The cabinet of a robot cart stands on a narrower neck. Its floor carries the electronics and passes the load of arm and tray down to the neck. Datum: centre, x forward, mm.

- Below: four posts, 30 across, with M8 threads at (±300, ±173).
- Above: four posts, 40 square, with M8 threads at (±260, ±170). Each presses with up to 400 N.
- Cabinet wall: 1.5 thick, outline 840 × 540 with corners of 30, standing on the floor's edge. Its tabs take M3 screws at (±240, ±255.5).
- Units, fixed from above by M4 screws: y = 0 at x = −377, −283, −222, −58, 53 and 227; (±27, −110); (340, ±77); (±220, 200).
- Cables rise through the middle, in a grommet for a 60 hole.
- The edge stays visible. Keep it under 10 kg.
- 100 a year.

The posts above stand 40 mm inboard of those below, so the floor has to carry each 400 N across that step: 16 N m. If only 100 mm of its width helps, a 6 mm plate sees 16,000 / 600 = 27 MPa. That is little for 6061-T6. The plate weighs 7.3 kg; in steel it would be 21 kg.

Six millimetres is also enough to tap M4 and M3 straight into the plate, so the units go on from above and no nuts are needed underneath. The posts get plain 9 mm holes, since the threads are in them.

Outline, corners and the 60 mm cable hole are laser cut. The threads are drilled and tapped in a jig. The edges are broken on the router because hands meet them, and the threads are masked when it is powder coated.

The model, in build123d:

```python
"""Cabinet floor."""

from collections import namedtuple
from functools import cache
from build123d import *

LENGTH, WIDTH, CORNER, SHEET = 840, 540, 30, 1.5
FLOOR_T = 6
POST_X = 300
POST_Y = 173
TAB_X = 240
TAB_HOLE = 13
INSIDE_Y = WIDTH / 2 - SHEET
LONG_DIN_L = 460
DIN_Y = 200
FRAME_POST_X = 260
FRAME_Y = 170
HARNESS_D = 60
CONTROL_BOX, COMPUTER, ROUTER, IMU, RESISTOR, EAR = (160, 240, 75), (150, 200, 60), (80, 110, 26), (40, 40, 16), (140, 40, 20), 14
CONTROL_AT, COMPUTER_AT, ROUTER_AT, IMU_AT, RESISTOR_AT = (140, 0), (-140, 0), (-330, 0), (0, -110), (340, 0)
PITCH = {2: 0.4, 2.5: 0.45, 3: 0.5, 4: 0.7, 5: 0.8, 6: 1, 8: 1.25, 12: 1, 16: 1}
CLEAR = {2: 2.4, 2.5: 2.9, 3: 3.4, 4: 4.5, 5: 5.5, 6: 6.6, 8: 9}
CAP_HEAD = {2: 3.8, 2.5: 4.5, 3: 5.5, 4: 7, 5: 8.5, 6: 10, 8: 13}
SUNK = 0.3  # countersunk heads lie this far under the face
SIGNS = (1, -1)
Drilled = namedtuple("Drilled", "place d depth blind thread thread_depth sink counterbore reamed")


def done(piece):
    """The finished piece, with the list of its holes and its lathe or bending outline."""
    piece.part.holes, piece.part.outline = getattr(piece, "holes", []), getattr(piece, "outline", None)
    return piece.part


def chamfered(points):
    """A closed outline in which a third number breaks that corner."""
    result = []
    for k, (a, b, *size) in enumerate(points):
        ends = [Vector(*points[(k + way) % len(points)][:2]) - Vector(a, b) for way in (-1, 1)]
        result += [(a + e.X / e.length * size[0], b + e.Y / e.length * size[0]) for e in ends] if size else [(a, b)]
    return result


def half_section(points):
    return Face(Wire.make_polygon([(r, 0, z) for r, z in chamfered(points)]))


def spun(points, place=Location()):
    return Solid.revolve(half_section(points), 360, Axis.Z).moved(place)


def cut_holes(piece, places, d, depth, blind=False, thread=0, thread_depth=0, sink=0, counterbore=None, reamed=False):
    """Holes from each place along its -z; a blind one ends in the drill's point."""
    mouth = max(d, thread) / 2
    if sink:
        wall = [(0, 0.2), (sink / 2 + 0.2, 0.2), (mouth, mouth - sink / 2)]
    elif counterbore:
        wall = [(0, 0), (counterbore[0] / 2, 0), (counterbore[0] / 2, -counterbore[1]), (mouth, -counterbore[1])]
    else:
        wall = [(0, 0), (mouth, 0)]
    if thread and blind:
        wall += [(mouth, -thread_depth), (d / 2, -thread_depth)]
    tool = spun([*wall, (d / 2 if blind else mouth, -depth), (0, -depth - 0.3 * d * blind)])
    add([tool.moved(place) for place in places], mode=Mode.SUBTRACT)
    piece.holes = getattr(piece, "holes", []) + [Drilled(place, d, depth, blind, thread, thread_depth, sink, counterbore, reamed) for place in places]


def clear(piece, places, screw, depth, sunk=False, counterbore=0):
    """Clearance holes for that screw: plain, countersunk for ISO 10642, or counterbored so deep."""
    cut_holes(piece, places, CLEAR[screw], depth, sink=sunk * (2.24 * screw + 2 * SUNK), counterbore=counterbore and (CAP_HEAD[screw] + (0.5 if screw < 4 else 1), counterbore))


def tap(piece, places, screw, depth, blind=False):
    cut_holes(piece, places, round(screw - PITCH[screw], 2 if screw < 3 else 1), depth + 1.6 * PITCH[screw] * blind, blind, screw, depth)


def pair(x, y, z=0, turn=Location()):
    return [Pos(s * x, s * y, z) * turn for s in SIGNS]


def four(x, y, z=0, turn=Location()):
    return [Pos(a * x, b * y, z) * turn for a in SIGNS for b in SIGNS]


def on(frame, places):
    return [frame * place for place in places]


TAB_SCREWS = four(TAB_X, INSIDE_Y - TAB_HOLE)


def ear_holes(size, z=0):
    """The screws of a boxed unit: in ears at the two ends of its x."""
    return pair(size[0] / 2 + EAR / 2, 0, z)


def din_screws(length, z=0):
    return pair(length / 2 - 10, 0, z)


FLOOR_UNITS = [(Pos(at) * Rot(0, 0, turn), size) for at, size, turn in ((CONTROL_AT, CONTROL_BOX, 0), (COMPUTER_AT, COMPUTER, 0), (ROUTER_AT, ROUTER, 0), (IMU_AT, IMU, 0), (RESISTOR_AT, RESISTOR, 90))]


@cache
def make_cabinet_floor():
    with BuildPart() as floor:
        with BuildSketch():
            RectangleRounded(LENGTH, WIDTH, CORNER)
            Circle(HARNESS_D / 2, mode=Mode.SUBTRACT)
        extrude(amount=FLOOR_T)
        top = Pos(0, 0, FLOOR_T)
        clear(floor, on(top, four(POST_X, POST_Y) + four(FRAME_POST_X, FRAME_Y)), 8, FLOOR_T)
        tap(floor, on(top, [place * hole for place, size in FLOOR_UNITS for hole in ear_holes(size)] + on(Pos(0, DIN_Y), din_screws(LONG_DIN_L))), 4, FLOOR_T)
        tap(floor, on(top, TAB_SCREWS), 3, FLOOR_T)
    return done(floor)


result = make_cabinet_floor()
```
